Ahead of a floor robot's scrubbing roller, a removable tray must catch at least 1 L of wet litter, and a cleaner empties it daily without tools; 300 robots a year. It hangs in two steel hooks, 8 mm thick and 120 mm to either side of the middle, each open 49 mm from front to rear and from 32.5 to 126 mm above the floor, and it leaves them sideways. The litter flies in from behind, over a 500 mm long roller whose top is 100 mm above the floor and under a roof at 112 mm, thresholds of 15 mm pass below, and the tray gets dropped and kicked.

A tray that is dropped every day should give, not crack: LDPE, rotationally moulded with a 3 mm wall. The mould is cheap enough for 300 a year, and the closed hollow is opened afterwards on the router.

It is 500 mm long like the roller, 48 mm deep for the 49 mm hooks, and 92 mm high. Its floor hangs 30 mm up, twice the threshold. The mouth faces the roller, 476 mm wide, from 82 to 114 mm above the ground, where the litter arrives. Below its sill, 494 x 42 x 49 mm hold 1.0 L, and more heaps up behind.

Two shallow notches across the underside, 3 mm deep, sit on the hooks and keep the tray from creeping sideways. Lifted by those 3 mm it is free, and 1 mm is still left under the hooks' tops. Eight 4 mm holes in the floor let the water out.

The model, in OpenSCAD:

```openscad
// Litter tray. Its underside lies at z = 0, which hangs 30 mm above the ground; the mouth faces +y, toward the roller.

$fn = 96;

TRAY = [500, 48, 92];
TRAY_WALL = 3;
HANGER_X = 120;
TRAY_SILL = 52;
TRAY_NOTCH = [16, 3];  // radius and depth of the notches that keep it on its hangers
TRAY_DRAINS = [-210 : 60 : 210];
SIDES = [1, -1];
eps = 0.01;

module ball(r) {
    rotate_extrude()
        intersection() {
            circle(r);
            translate([0, -r]) square([r, 2 * r]);
        }
}

// A block with all its edges rounded.
module block(x0, x1, y0, y1, z0, z1, r) {
    hull()
        for (x = [x0 + r, x1 - r], y = [y0 + r, y1 - r], z = [z0 + r, z1 - r])
            translate([x, y, z]) ball(r);
}

module pad(u0, u1, v0, v1, r) {
    translate([u0 + r, v0 + r])
        offset(r = r)
            square([u1 - u0 - 2 * r, v1 - v0 - 2 * r]);
}

module tray_form(inset = 0) {
    difference() {
        block(inset - TRAY[0] / 2, TRAY[0] / 2 - inset,
              inset - TRAY[1] / 2, TRAY[1] / 2 - inset,
              inset, TRAY[2] - inset, 7 - inset);
        for (side = SIDES)
            translate([side * HANGER_X, 0, TRAY_NOTCH[1] - TRAY_NOTCH[0]])
                rotate([90, 0, 0])
                    cylinder(r = TRAY_NOTCH[0] + inset, h = 2 * TRAY[1], center = true);
    }
}

module tray_mouth() {
    pad(12 - TRAY[0] / 2, TRAY[0] / 2 - 12, TRAY_SILL, TRAY[2] - 8, 5);
}

module tray() {
    difference() {
        tray_form();
        tray_form(TRAY_WALL);
        translate([0, TRAY[1] / 2 + eps, 0])
            rotate([90, 0, 0])
                linear_extrude(TRAY_WALL + 2 + eps)
                    tray_mouth();
        for (x = TRAY_DRAINS)
            translate([x, 0, -eps])
                cylinder(d = 4, h = TRAY_WALL + 2 * eps);
    }
}

tray();
```
